- Closes the left gear case of a mountainboard drive against stones and keeps grease in.
- Datum: axle centre; x toward the motor, y up, z outward.
- Baseplate: seat at z = 10, outline of radii 59 mm (x = 0) and 42 mm (x = 63) with R20 waists. A 1 mm high register stands 5.15 mm inside that outline.
- Twelve M2.5 threads in the baseplate: on r = 56.5 mm about the axle at 90° to 270°, every 45°; on r = 39.5 mm about x = 63 at −90° to 90°, every 45°; and at (39.3, ±41.2).
- Large gear: tip radius 53.4 mm, up to z = 26; its 65 mm collar comes out through the lid.
- Pinion: tip radius 12.6 mm at x = 63, up to z = 26.5.
- A steel sheet of 1 mm lies on top, from z = 29, and the seal runs on it.
- Grease is refilled from above through an M5 plug. 200 a year.

The outline follows the baseplate. A 5 mm wall fits over the register with 0.15 mm of play, leaves 0.6 mm to the gear's tips and takes the 2.7 mm bolt holes along its middle. The floor can be thin, 2 mm from z = 27 to 29, because the steel sheet on top backs it and spreads the bolts' pressure. That leaves 0.5 mm above the pinion. The 67 mm opening clears the turning collar by 1 mm.

The grease hole is in the rim at 58° above the motor's direction, between two bolts, at z = 19.5, level with the teeth. It is 6 mm wide for a brass M5 insert, since the plug is opened often.

Acetal gives under a stone's blow instead of denting, shrugs off grease and water, and is light. At 200 a year it is milled from plate, and the shape needs cuts from two sides plus one hole from the rim.

The model, in CadQuery:

```python
"""Lid left."""

from math import cos, radians, sin, sqrt
import cadquery as cq

CLEAR = {2.5: 2.7, 3: 3.4, 4: 4.5, 5: 5.3}
INSERT_D = 6
MODULE = 1.5
PINION_TEETH = 14
WHEEL_TEETH = 70
CENTRES = MODULE * (PINION_TEETH + WHEEL_TEETH) / 2
BIG_R, SMALL_R, WAIST_R = 59, 42, 20
BASE_T = 10
LID_TOP = 29
LID_WALL = 5
LID_FLOOR = 2
LID_BORE = 67
LID_BOLT_STEP = 45
WAIST_BOLT_ANGLE = -120
PLUG_ANGLE, PLUG_Z = 58, 19.5


def polar(r, angle, x=0):
    return (x + r * cos(radians(angle)), r * sin(radians(angle)))


WAIST_X = (CENTRES**2 + (BIG_R + WAIST_R) ** 2 - (SMALL_R + WAIST_R) ** 2) / (2 * CENTRES)
WAIST_Y = sqrt((BIG_R + WAIST_R) ** 2 - WAIST_X**2)
WAIST_BOLT = cq.Vector(WAIST_X, WAIST_Y) + cq.Vector(*polar(WAIST_R + LID_WALL / 2, WAIST_BOLT_ANGLE))
LID_BOLTS = [(WAIST_BOLT.x, WAIST_BOLT.y), *[polar(BIG_R - LID_WALL / 2, k * LID_BOLT_STEP) for k in range(2, 7)],
             (WAIST_BOLT.x, -WAIST_BOLT.y), *[polar(SMALL_R - LID_WALL / 2, k * LID_BOLT_STEP, CENTRES) for k in range(-2, 3)]]


def pear(z, inset=0):
    """The case's outline at height z, or a line that far inside it."""
    big_r, small_r = BIG_R - inset, SMALL_R - inset
    # where the waist arcs touch the two circles
    big = big_r / (BIG_R + WAIST_R)
    small = small_r / (SMALL_R + WAIST_R)
    big_x, big_y = WAIST_X * big, WAIST_Y * big
    small_x, small_y = CENTRES + (WAIST_X - CENTRES) * small, WAIST_Y * small
    return (
        cq.Workplane("XY", origin=(0, 0, z))
        .moveTo(big_x, big_y)
        .threePointArc((-big_r, 0), (big_x, -big_y))
        .tangentArcPoint((small_x, -small_y), relative=False)
        .threePointArc((CENTRES + small_r, 0), (small_x, small_y))
        .tangentArcPoint((big_x, big_y), relative=False)
        .close()
    )


lid = (
    pear(BASE_T)
    .moveTo(0, 0)
    .circle(LID_BORE / 2)
    .pushPoints(LID_BOLTS)
    .circle(CLEAR[2.5] / 2)
    .extrude(LID_TOP - BASE_T)
    .cut(pear(0, LID_WALL).extrude(LID_TOP - LID_FLOOR))
)

# The plug's hole lies on a radius, drilled inward
plug_plane = cq.Plane(
    origin=(*polar(BIG_R, PLUG_ANGLE), PLUG_Z),
    xDir=(0, 0, -1),
    normal=(*polar(1, PLUG_ANGLE), 0),
)
lid = lid.cut(cq.Workplane(plug_plane).circle(INSERT_D / 2).extrude(-2 * LID_WALL))

result = lid
```
